Three small pegs stand out from the forward hull of a vehicle whose wind tunnel model we are building. They belong to its outer shape, so the model needs them too: one model a year, three pegs.

From the skin's outer surface, a peg is 12 mm in diameter and stands 22 mm proud, with a rounded end. The skin is aluminium, 5 mm thick, with a 6.6 mm hole at each place. Inside there is free room, and a 7 mm high M6 lock nut can be put on while the hull section is open on the bench. The peg must not turn while that nut is tightened, nor come loose in a 60 m/s airstream. The air's force on it is under 1 N. Hands and cloths will brush against it.

With so little force, the peg only has to match the outline and stay tight. I make peg and stud in one piece, turned from 303 stainless bar: it cuts cleanly, and needs no paint that handling would chip.

The M6 stud is 14 mm long. Skin and nut take 12 mm, and 2 mm shows beyond the nut. A 2 mm relief under the shoulder lets the peg seat flat on the skin, and the 12 mm body covers the 6.6 mm hole all round.

To hold it against the nut, I mill two flats, 10 mm apart, between 2 and 10 mm above the skin. They take 1 mm off each side and leave the upper part of the outline whole. A full hexagon would have changed the shape all round.

The end is rounded with a 4 mm radius, which leaves a small flat of 4 mm diameter in the middle.

The model, in CadQuery:

```python
"""Peg."""

import cadquery as cq

PEG_D = 12
PEG_H = 22
PEG_THREAD, PEG_STUD, PEG_FLATS, PEG_FLAT_L, PEG_FLAT_Z = 6, 14, 10, 8, 6  # stud and spanner flats
PITCH = {3: 0.5, 4: 0.7, 5: 0.8, 6: 1, 8: 1.25, 10: 1.5, 12: 1.75, 16: 2}


def stud(d, shoulder, length):
    """Half section of a thread that stands on a shoulder, with its relief and lead-in; a negative length points down."""
    way, pitch = (1 if length > 0 else -1), PITCH[d]
    root, relief = d / 2 - 0.75 * pitch, 2 if d < 10 else 3
    return [(root, shoulder), (root, shoulder + way * relief), (d / 2, shoulder + way * relief), (d / 2, shoulder + length - way * 0.7 * pitch),
            (d / 2 - 0.7 * pitch, shoulder + length), (0, shoulder + length)]


height = PEG_H
thread = PEG_THREAD
length = PEG_STUD

r = PEG_D / 2
peg = (
    cq.Workplane("XZ")
    .polyline([(0, height), (r, height), (r, 0), *stud(thread, 0, -length)])
    .close()
    .revolve(360, (0, 0, 0), (0, 1, 0))
    .faces(">Z")
    .edges()
    .fillet(r - 2)
)
flats = (
    cq.Workplane("XY", origin=(0, 0, PEG_FLAT_Z))
    .pushPoints([(0, s * (PEG_FLATS + PEG_D) / 2) for s in (1, -1)])
    .box(2 * PEG_D, PEG_D, PEG_FLAT_L)
)

result = peg.cut(flats)
```
